We need 50,000 wheels a year for the third stage of a servo's reduction, as light as the load allows. A 10-tooth hardened pinion of module 0.4 (profile shift 0.45), 9 mm away, drives the wheel at 34:10, and the wheel hands 0.70 N m at stall to a 10-tooth pinion of module 0.5 (profile shift 0.45, teeth thinned by 0.01 mm) on its own axis. That second pinion is topped to 5.5 mm across where it is to be fixed. Between the gear below and the bush face above there is 4.55 mm of height, and a turning shaft 7 mm across stands 11 mm from the axis. A third of the stall load is carried steadily, in grease.

At stall the teeth carry 0.70 N m / 6.96 mm = 101 N, so I use all the height there is. A face of 4.1 mm leaves 0.35 mm to the gear below and 0.1 mm of end play above. The diameter is just as full: the tips are 14.47 mm across and pass the 7 mm shaft with 0.26 mm to spare.

Hard-anodised aluminium 7075 keeps the wheel near 1.4 g, where steel would weigh about 4 g. The cost is at the flanks. They are estimated to reach first yield in a full stall, at 895 MPa, and about 520 MPa under the steady load. This is still to be tested.

The wheel is a plain disc, turned and hobbed. Its centre is a broached hole with ten tooth spaces, 0.025 mm tight on the topped pinion, so the torque is locked by shape. A countersink at the mouth starts the pinion straight.

The model, in FreeCAD:

```python
"""Third wheel, drawn upside down: Z = 0 is the face toward the bush, and the countersunk face at Z = 4.1,
where the pinion enters, looks at the gear below."""

import math
import FreeCAD as App
import Part
from FreeCAD import Vector


class Teeth:
    """Involute spur teeth, 20 degrees; each is thinned by the backlash, topped is taken off their outside diameter,
    and root_round is the height of a full round root, which neither gear here has."""

    def __init__(self, module, count, shift, backlash=0.02, topped=0.0, root_round=0.0):
        self.module = module
        self.count = count
        self.shift = shift
        self.backlash = backlash
        self.topped = topped
        self.root_round = root_round

    @property
    def tip_d(self):
        return self.module * (self.count + 2 + 2 * self.shift) - self.topped

    @property
    def root_d(self):
        return self.module * (self.count - 2.5 + 2 * self.shift)


PRESSURE_ANGLE = 20
THIRD_WHEEL = Teeth(0.4, 34, 0.09)
THIRD_PINION = Teeth(0.5, 10, 0.45, 0.01)
THIRD_WHEEL_T = 4.1
THIRD_STUB_D = 5.5
STUB_PRESS = 0.025
STUB_SINK_ANGLE = 120  # countersink at the mouth of the pinion's hole
BREAK = 0.1


def rise(run, angle):
    return run * math.tan(math.radians(angle))


def polar(r, angle):
    return Vector(r * math.cos(angle), r * math.sin(angle), 0)


def flank(teeth, tip_d=None, thinner=0.0):
    """Radius and half angle of one tooth, from its root to its tip."""
    pressure = math.radians(PRESSURE_ANGLE)
    base, root, tip = teeth.module * teeth.count * math.cos(pressure) / 2, teeth.root_d / 2 + teeth.root_round, (tip_d or teeth.tip_d) / 2
    at_pitch = (math.pi / 2 + 2 * teeth.shift * math.tan(pressure) - (teeth.backlash + thinner) / teeth.module) / teeth.count
    start = max(base, root)
    radii = [root] * (root < base) + [start + (tip - start) * k / 4 for k in range(5)]
    rolls = [math.acos(min(base / r, 1)) for r in radii]
    return [(r, at_pitch + math.tan(pressure) - pressure - math.tan(a) + a) for r, a in zip(radii, rolls)]


def tooth_form(teeth, tip_d=None, thinner=0.0):
    """The outline of a gear, with a tooth on +X."""
    rows, pitch = flank(teeth, tip_d, thinner), 2 * math.pi / teeth.count
    (root, root_half), (tip, tip_half) = rows[0], rows[-1]
    edges = []
    for middle in (k * pitch for k in range(teeth.count)):
        for side in (-1, 1):
            points = [polar(r, middle + side * half) for r, half in rows]
            spline = Part.BSplineCurve()
            spline.interpolate(points[-5:])
            edges.append(spline.toShape())
            if len(points) > 5:
                edges.append(Part.LineSegment(points[0], points[1]).toShape())
        edges.append(Part.Arc(polar(tip, middle - tip_half), polar(tip, middle), polar(tip, middle + tip_half)).toShape())
        edges.append(Part.Arc(polar(root, middle + root_half), polar(teeth.root_d / 2, middle + pitch / 2), polar(root, middle + pitch - root_half)).toShape())
    return Part.Face(Part.Wire(Part.sortEdges(edges)[0]))


def pilot_d(teeth):
    """The stock drill that clears the fillets at a pinion's root."""
    return round(teeth.root_d + teeth.module / 2, 1)


def stub_sink(stub_d):
    """Diameter of the countersink that leads a stub into its wheel, and the depth to the point of its full cone."""
    return stub_d + BREAK, rise((stub_d + BREAK) / 2, 90 - STUB_SINK_ANGLE / 2)


def stub_hole(teeth, stub_d, height):
    """The toothed hole in a wheel; the pinion enters it from above."""
    sink_d, sink_depth = stub_sink(stub_d)
    hole = tooth_form(teeth, stub_d - STUB_PRESS, STUB_PRESS).extrude(Vector(0, 0, height))
    pilot = Part.makeCylinder(pilot_d(teeth) / 2, height)
    sink = Part.makeCone(sink_d / 4, sink_d / 2, sink_depth / 2, Vector(0, 0, height - sink_depth / 2))
    return hole.fuse(pilot).fuse(sink).removeSplitter()


wheel = tooth_form(THIRD_WHEEL).extrude(Vector(0, 0, THIRD_WHEEL_T))
wheel = wheel.cut(stub_hole(THIRD_PINION, THIRD_STUB_D, THIRD_WHEEL_T))

result = wheel
Part.show(result)
```
